A safety laser scanner sits in a robot's corner, above a suspension arm, and must slide out toward the corner for service and return to the same place.

Datum: the scanner's centre at the top of the frame plate; Y inward, Z up.

- Scanner: 100 mm square, 0.67 kg, base at Z 20, held from above by M5 screws at X ±42, Y ±42.
- Frame plate: 20 thick, top at Z 0, ending in an upright edge at Y −50. Two M5 threads in that edge at X ±30, Z −10.
- The arm moves under everything inward of Y −17, and rises to Z 9.
- The way out is a notch in the skirt, 104 wide, open above Z −18, with 5 mm radii in its lower corners. The skirt's inner face is at Y −73.
- The fixings to the frame must be reachable from outside.
- Indoors; 120 a year.

The scanner has to reach inward over a moving arm, while only the plate's outer rim can carry it. The mount is therefore a bracket milled from one piece of 6061 flat bar. Milling makes foot, lip and scanner face true to each other, so the scanner returns to its place.

The foot stands on the plate from its edge to Y −24, 7 mm short of the arm. From there an 8 mm plate reaches inward, with its underside at Z 12, so the arm at its highest passes 3 mm below. Eight millimetres also give the inner M5 screws enough thread.

In front an 8 mm lip hangs over the plate's edge, down to Z −16. Two screws through it are reached from outside.

The mount is 100 mm wide, like the scanner, so both slide through the 104 mm notch together, with 2 mm to spare under the lip and 0.8 mm between its square corners and the notch's round ones.

CAD program (FreeCAD, mm):

```python
"""Scanner mount. Holds the scanner out over the arm. Its lip is screwed to the frame plate's edge, from outside through the skirt's notch"""

import FreeCAD as App
import Part
from FreeCAD import Vector


def quad(x, y, cx=0, cy=0):
    """The four corners of a rectangle about cx, cy."""
    return [(cx + x, cy - y), (cx + x, cy + y), (cx - x, cy + y), (cx - x, cy - y)]


AXLE_PLATE = 20
CASTER_HEIGHT = 200
AXLE_TOP = CASTER_HEIGHT + AXLE_PLATE
SCANNER = 100
SCANNER_Z = 240
SCANNER_SCREWS = quad(42, 42)
MOUNT_LIP = (8, 16)
MOUNT_SCREWS = [(-30, -10), (30, -10)]
MOUNT_FOOT = 26
MOUNT_PLATE = 8
MOUNT_EDGE = App.Placement(Vector(0, -SCANNER / 2, 0), App.Rotation(Vector(1, 0, 0), 90))  # the frame plate's edge: X along it, Y up, Z out toward the corner
CLEAR = {3: 3.4, 4: 4.5, 5: 5.5, 6: 6.6, 8: 9, 10: 11, 12: 13.5, 16: 17.5}


def level(z):
    return App.Placement(Vector(0, 0, z), App.Rotation())


def holes(face, spots, diameter, depth):
    """Flat-bottomed or through holes."""
    return [
        Part.makeCylinder(diameter / 2, depth, Vector(x, y, -depth)).transformed(face.toMatrix())
        for x, y in spots
    ]


def block(size, z, at=(0, 0)):
    """A rectangle of size, extruded from z[0] to z[1]."""
    corner = Vector(at[0] - size[0] / 2, at[1] - size[1] / 2, z[0])
    return Part.makeBox(size[0], size[1], z[1] - z[0], corner)


MOUNT_HEIGHT, MOUNT_FRONT = SCANNER_Z - AXLE_TOP, MOUNT_EDGE * level(MOUNT_LIP[0])

lip, drop = MOUNT_LIP
part = block((SCANNER, SCANNER + lip), (MOUNT_HEIGHT - MOUNT_PLATE, MOUNT_HEIGHT), at=(0, -lip / 2))
part = part.fuse([
    block((SCANNER, MOUNT_FOOT + lip), (0, MOUNT_HEIGHT), at=(0, (MOUNT_FOOT - lip - SCANNER) / 2)),
    block((SCANNER, lip), (-drop, 0), at=(0, -(SCANNER + lip) / 2)),
]).removeSplitter()
part = part.cut(holes(level(MOUNT_HEIGHT), SCANNER_SCREWS, 5, MOUNT_HEIGHT))
part = part.cut(holes(MOUNT_FRONT, MOUNT_SCREWS, CLEAR[5], lip))

result = part.removeSplitter()
Part.show(result)
```
